- What it does: frames the opening where a robot's arm leaves its chest, and glows when the robot is at work.
- Datum: the flat rim of the opening, with z outward.
- Chest shell: a 138 mm opening with a flat rim out to 152 mm. It is parted through the middle of the opening into a front and a back half, and each is drawn off along the rim's plane.
- Arm cover: a cone whose flat root, 133 mm inside and 142 outside, is bonded on at z = 4.
- Light source: an LED strip 5 mm wide and 1.5 mm thick, bonded in a circle 132.9 mm across, from z = -4 to 1.
- It must hide the shell's cut rim, and let the shell come off without a fight.
- Load: its own weight and a cleaner's cloth. Indoors.
- 200 a year.

At 200 a year a mould is hard to justify, and the ring has to pass light, so it is printed in tinted resin and left unpainted.

The section is an L. A flange 152 mm across covers the cut rim, from 0.2 mm above it to z = 4, where the cone's root is bonded. Its outer edge has a 2 mm chamfer.

A sleeve 137.4 mm outside reaches 5 mm into the opening and centres the ring, with 0.3 mm of play all round so that the shell slides off.

The bore is 133 mm, the same as the cone's, and takes the LED strip. The light enters the 2.2 mm sleeve wall from behind and shows in the flange, while the strip stays out of sight.

The model, in FreeCAD:

```python
"""Light ring."""

import FreeCAD as App
import Part
from FreeCAD import Vector


def chamfered(section):
    """The corners (r, z) of a turned section given as (diameter, z) or (diameter, z, chamfer)."""
    points, out = [Vector(c[0] / 2, 0, c[1]) for c in section], []
    for k, (p, corner) in enumerate(zip(points, section)):
        sides = (points[k - 1], points[(k + 1) % len(points)])
        out += [p + (q - p).normalize() * corner[2] for q in sides] if len(corner) > 2 else [p]
    return [(p.x, p.z) for p in out]


def half_section(section):
    points = [Vector(r, 0, z) for r, z in chamfered(section)]
    return Part.Face(Part.makePolygon(points + [points[0]]))


SOCKET_HOLE = 138
LIGHT_D, LIGHT_BORE, LIGHT_PROUD = 152, 133, 4
section = [(LIGHT_BORE, LIGHT_PROUD), (LIGHT_D, LIGHT_PROUD, 2), (LIGHT_D, 0.2), (SOCKET_HOLE - 0.6, 0.2), (SOCKET_HOLE - 0.6, -5), (LIGHT_BORE, -5)]

piece = half_section(section).revolve(Vector(0, 0, 0), Vector(0, 0, 1), 360)

result = piece
Part.show(result)
```
